On the cam of a rope clamp a small safety catch turns through 20°. Your part is its pivot, and also carries the catch's return spring.

Take the front face of the cam's web as zero. The web is 3.5 mm thick, as cast, and strays by 0.25 mm; its hole is 4.0 mm. Behind it lies the catch, 2 mm thick with a 3.0 mm hole, which must be fast on your part. In front sits the spring: bore 5.6 mm, outside 8.4 mm, 7.7 mm long, starting 0.2 mm from the web. It must not slip off.

The catch has to turn freely on every cam, since a stuck one leaves the rope unguarded. Side load between catch and web stays below 1 kN. Mud and water; 8,000 a year.

The catch must be clamped while the web stays free, so the rivet gets a journal longer than the web is thick: 3.9 mm against 3.5. That leaves 0.4 mm of end play, more than the 0.25 mm by which the casting strays. When the tail is spun over, it grips only the catch, against the end of the journal.

The steps follow from front to back. A head 8.4 mm across keeps the spring on. An arbor of 5 mm, 8.1 mm long, fills the spring's bore with room for the coil to tighten. The journal is 3.9 mm in the 4.0 mm hole, and the tail 2.9 mm, spun out to 4.2 mm.

The tail is the weakest section: 1,000 N / 6.6 mm² = 151 MPa in shear, about half of what cold-drawn 304 stands. The rivet is turned from bar and tumbled, which helps it into its hole.

CAD program (OpenSCAD, mm):

```openscad
/*
Catch rivet, drawn with its tail spun over.

Z = 0 is the underside of the head, 8.4 mm in front of the web's front face; the shank runs back toward -Z.
*/

$fn = 96;

PLAY = 0.1;  // off every shank
GAP = 0.1;  // between faces that slide
WEB_Z = [0, 3.5];
PIVOT_D = 4;
CATCH_T = 2;
CATCH_HOLE = 3;
CATCH_Z = WEB_Z[1] + GAP;
// the catch rivet carries the catch spring under its head, turns in the cam and is fast in the catch
ARBOR_D = 5;
ARBOR = 8.1;
CATCH_PLAY = 0.4;  // end play of the catch on the web, which stays as cast
ARBOR_Z = WEB_Z[0] + GAP - CATCH_PLAY - ARBOR;
CATCH_RIVET_HEAD = [8.4, 1, 0.3];  // diameter, height, chamfer
CATCH_RIVET_SPUN = [4.2, 0.6, 0.3];
CATCH_RIVET_STEPS = [  // diameter, depth of its end below the head
    [ARBOR_D, ARBOR],
    [PIVOT_D - PLAY, CATCH_Z - ARBOR_Z],
    [CATCH_HOLE - PLAY, CATCH_Z + CATCH_T - ARBOR_Z]
];

module turned(profile) {
    rotate_extrude() polygon(profile);
}

// Profile of a chamfered head that stands on z = 0, from the axis outward.
function head(d, h, edge) =
    [[0, h], [d / 2 - edge, h], [d / 2, h - edge], [d / 2, 0]];

function shank(steps) = [
    for (i = [0 : len(steps) - 1])
        for (z = [i == 0 ? 0 : steps[i - 1][1], steps[i][1]])
            [steps[i][0] / 2, -z]
];

top = CATCH_RIVET_HEAD;
steps = CATCH_RIVET_STEPS;
spun = head(CATCH_RIVET_SPUN[0], CATCH_RIVET_SPUN[1], CATCH_RIVET_SPUN[2]);
tail = steps[len(steps) - 1][1];

turned(concat(
    head(top[0], top[1], top[2]),
    shank(steps),
    [for (i = [len(spun) - 1 : -1 : 0]) [spun[i][0], -tail - spun[i][1]]]
));
```
